This sprung contact takes 100 A from a cutout's upper terminal to the cap of its fuseholder, in open air and frost, and latches the holder shut. Its root is clamped onto a flat steel pad by an M10 bolt under a 20 mm round contact face, with an M6 screw 22 mm ahead; from that bolt and face, the cap's crown, 22 mm across with a 3 mm edge radius, stands 101.4 mm ahead and 38 mm down, and arrives from the front and below. A coil spring, 28.4 mm inside and 39 mm long when fitted, presses down over the cap with 76 N, and a guide rivet with a 4 mm tail lets the contact follow only 5 mm down, so that a cap that sinks 12 mm when the fuse blows must come free; the hood around it is 46 mm wide inside, and 100,000 are made a year.

Copper carries the current here and the steel spring does the pressing, since copper alone would lose force when warm. The part is one strip of chromium copper, 38 × 1.52 mm, stamped, bent and silvered. Beside the screw hole it carries 100 / (31.4 × 1.52) = 2.1 A/mm².

- **Slope:** from 42 mm ahead of the bolt the strip runs down 39 mm to the cap. This free length lets it flex. The bends have 6 mm inside radii.
- **Dome:** its hollow has 45° walls and is 3.7 mm deep. The cap's rounded edge touches them on a 20 mm circle and sits 2.5 mm deep, which latches it. To come free it must sink 2.5 + 5 = 7.5 mm, less than the 12 mm it has. Outside, the dome is 23.4 mm wide and stands inside the spring.
- **Ramp:** the front end rises 15 mm, so that the cap gets under it even when the leaf hangs 5 mm low.

The part in OpenSCAD (millimetres):

```openscad
// Contact leaf.

$fn = 96;
eps = 0.01;

BOLT_X = 60;
BOLT_HOLE = 11;  // M10
SCREW_X = 22;
SCREW_HOLE = 6.6;
PIVOT = [118, 0, 27.5];
LEAN = 1.8;
HOLDER_L = 288;
TUBE_X = 52;
TUBE_Z = -3;
CAP_L = 26;
CROWN_D = 22;
CROWN_R = 3;
CAP_Z = TUBE_Z + HOLDER_L - CAP_L;
RIVET_HOLE = 4.2;
HOOD_Z = 354;
HOOD_T = 1.9;
LEAF_T = 1.52;
LEAF_W = 38;
LEAF_R = 6;
LEAF_KNEE = 42;
DOME_D = 16;
DOME_H = 3.7;
TOUCH_R = CROWN_D / 2 - CROWN_R * (1 - sqrt(0.5));  // the circle on which the cap touches the dome
SEAT_H = CAP_Z + CAP_L - CROWN_D / 2;  // along the leaning holder
SEAT = PIVOT + [TUBE_X * cos(LEAN) - SEAT_H * sin(LEAN), 0, TUBE_X * sin(LEAN) + SEAT_H * cos(LEAN)];
DOME_X = SEAT[0] - BOLT_X;
LEAF_Z = SEAT[2] + 2 * TOUCH_R - DOME_D / 2 - DOME_H + LEAF_T;
SPRING_L = HOOD_Z - HOOD_T - LEAF_Z;
LEAF_CORNER = 7;
LEAF_PATH = [
    for (p = [[-16, 0], [LEAF_KNEE, 0], [DOME_X - 19, -SPRING_L], [DOME_X + 21, -SPRING_L], [DOME_X + 43, 15 - SPRING_L]])
        [p[0], p[1] - LEAF_T / 2]
];

// Direction of the path's segment from point i to the next.
function heading(path, i) = atan2(path[i + 1][1] - path[i][1], path[i + 1][0] - path[i][0]);

// Points of the arc that rounds the path at point i, shifted to the left by shift.
function bend(path, i, radius, shift, steps = 16) =
    let (
        a = heading(path, i - 1),
        turn = heading(path, i) - a,
        s = sign(turn),
        m = a + turn / 2 + s * 90,
        c = path[i] + radius / cos(turn / 2) * [cos(m), sin(m)]
    )
    [for (k = [0:steps])
        let (q = a + turn * k / steps - s * 90)
        c + (radius - s * shift) * [cos(q), sin(q)]];

// The rounded path, shifted to the left by shift.
function side(path, radius, shift) =
    let (n = len(path), a = heading(path, 0), b = heading(path, n - 2))
    concat(
        [path[0] + shift * [-sin(a), cos(a)]],
        [for (i = [1:n - 2]) each bend(path, i, radius, shift)],
        [path[n - 1] + shift * [-sin(b), cos(b)]]
    );

// Cutter for the two corners of a strip that ends at p, heading outwards at angle.
module end_corners(p, angle, t, width, corner) {
    translate([p[0], 0, p[1]])
        rotate([0, -angle, 0])
            linear_extrude(t + 2 * eps, center = true)
                for (m = [0, 1])
                    mirror([0, m])
                        translate([-corner, width / 2 - corner])
                            difference() {
                                square(corner + eps);
                                circle(corner);
                            }
}

// A strip along a middle line, with rounded corners at its ends.
module bent(path, t, width, radius, corner) {
    n = len(path);
    upper = side(path, radius + t / 2, t / 2);
    lower = side(path, radius + t / 2, -t / 2);
    difference() {
        rotate([90, 0, 0])
            linear_extrude(width, center = true)
                polygon(concat(upper, [for (i = [len(lower) - 1:-1:0]) lower[i]]));
        end_corners(path[0], heading(path, 0) + 180, t, width, corner);
        end_corners(path[n - 1], heading(path, n - 2), t, width, corner);
    }
}

// A round boss of 45 degree walls, with a short foot below its base.
module boss(d, h) {
    rotate_extrude()
        polygon([[0, -eps], [d / 2 + h, -eps], [d / 2 + h, 0], [d / 2, h], [0, h]]);
}

// The sheet with a round boss of 45 degree walls, raised from the face at place.
module embossed(place, d, h, t) {
    difference() {
        union() {
            children();
            translate(place) boss(d, h);
        }
        translate(place - [0, 0, t]) boss(d, h);
    }
}

module hole(x, d) {
    depth = SPRING_L + LEAF_T + 1;
    translate([x, 0, -depth]) cylinder(h = depth + 1, d = d);
}

difference() {
    embossed([DOME_X, 0, -SPRING_L], DOME_D, DOME_H, LEAF_T)
        bent(LEAF_PATH, LEAF_T, LEAF_W, LEAF_R, LEAF_CORNER);
    hole(0, BOLT_HOLE);
    hole(SCREW_X, SCREW_HOLE);
    hole(DOME_X, RIVET_HOLE);
}
```
